Uprights at both ends of a shuttle door's frame. One pattern should serve the hinge end and the lock end.
- They stand between two level 30 mm square tubes, with 360.7 mm between their faces.
- Hinge end: two plates with forks 30.4 mm wide reach round the upright, close above the lower tube and about 46 mm under the upper one. The door's weight pulls and pushes on them with 0.7 kN.
- Lock end: a plate for the bolt sits about 140 mm above the lower tube.
- A passenger leans out with 1 kN, half of it on each end.
- Rain, and hands. 80 a year.

The forks and the tubes above and below set the outside at 30 mm square. What is left to choose is the steel and the wall.

Stainless 304 needs no paint where forks and plates are welded all round it; the frame is passivated after welding. A 2 mm wall welds without burning through.

At the lock end, 0.5 kN at 140 mm from the lower tube bends the upright with 43 N m, or 24 MPa at 1.8 cm³. At the hinge end, the 0.7 kN acts near the tubes and adds less than that. Strength is ample, and the stiffness helps a door that hangs from one end.

It is sawn square to 360.7 mm and has no holes, so it fits either end and either way up.

The model, in build123d:

```python
"""Stile."""

import math
from collections import namedtuple
from build123d import *

BASE = (Align.CENTER, Align.CENTER, Align.MIN)
DOOR_TUBE = 30
DOOR_RAIL_Z = (918.3, 1309)
Cut = namedtuple("Cut", "axis section length holes mitres", defaults=[(), (0, 0)])  # a sawn length, about its middle
PITCH = {3: 0.5, 4: 0.7, 5: 0.8, 6: 1, 8: 1.25, 10: 1.5, 12: 1.75, 14: 2, 16: 2}
LEAD_IN = 0.5  # the chamfer at the mouth of a fit


def tan(degrees):
    return math.tan(math.radians(degrees))


def core_d(d):
    return round(d - PITCH[d] + 0.01, 1)


def sunk_head(clearance):
    return round(2.04 * clearance, 1)  # ISO 10642, ISO 15065


def mouth_d(hole):
    return {"reamed": hole.d + 2 * LEAD_IN, "chamfered": hole.d + 2 * LEAD_IN, "countersunk": sunk_head(hole.d)}.get(hole.kind)


def bore(holes):
    """Cuts holes in the part that is being built. A blind thread has its core hole three pitches deeper."""
    for hole in holes:
        with Locations(Plane(hole.at, z_dir=hole.along)):
            with Locations((0, 0, -1)):
                Cylinder(hole.d / 2, hole.depth + 1, align=BASE, mode=Mode.SUBTRACT)
            if hole.kind == "blind tapped":
                Cylinder(core_d(hole.d) / 2, hole.depth + 3 * PITCH[hole.d], align=BASE, mode=Mode.SUBTRACT)
            if mouth_d(hole):
                Cone(mouth_d(hole) / 2, hole.d / 2, (mouth_d(hole) - hole.d) / 2, align=BASE, mode=Mode.SUBTRACT)


def box_tube(w, h, wall):
    return {"type": "box", "w": w, "h": h, "wall": wall, "r": 2 * wall}


def stock_section(section):
    kind = section["type"]
    with BuildSketch() as sketch:
        if kind == "box":
            RectangleRounded(section["w"], section["h"], section["r"])
            offset(amount=-section["wall"], mode=Mode.SUBTRACT)
        elif kind == "tube":
            Circle(section["d"] / 2)
            Circle(section["d"] / 2 - section["wall"], mode=Mode.SUBTRACT)
        elif kind == "angle":
            Rectangle(section["w"], section["wall"], align=Align.MIN)
            Rectangle(section["wall"], section["h"], align=Align.MIN)
        elif kind == "hex":
            RegularPolygon(section["af"] / 2, 6, major_radius=False)
        else:
            Rectangle(section["w"], section["h"])
    return sketch.sketch


DOOR_SECTION = box_tube(DOOR_TUBE, DOOR_TUBE, 2)
STILE = Cut("Z", DOOR_SECTION, DOOR_RAIL_Z[1] - DOOR_RAIL_Z[0] - DOOR_TUBE)
cut = STILE

across = {"X": Plane.YZ, "Y": Plane.ZX, "Z": Plane.XY}[cut.axis]
with BuildPart() as piece:
    extrude(across * stock_section(cut.section), cut.length / 2 + (60 if any(cut.mitres) else 0), across.z_dir, both=True)
    if any(cut.mitres):
        for end, mitre in zip((-1, 1), cut.mitres):
            split(bisect_by=Plane(across.z_dir * end * cut.length / 2, z_dir=(across.x_dir * tan(mitre) - across.z_dir) * end))
    bore(cut.holes)

result = piece.part
```
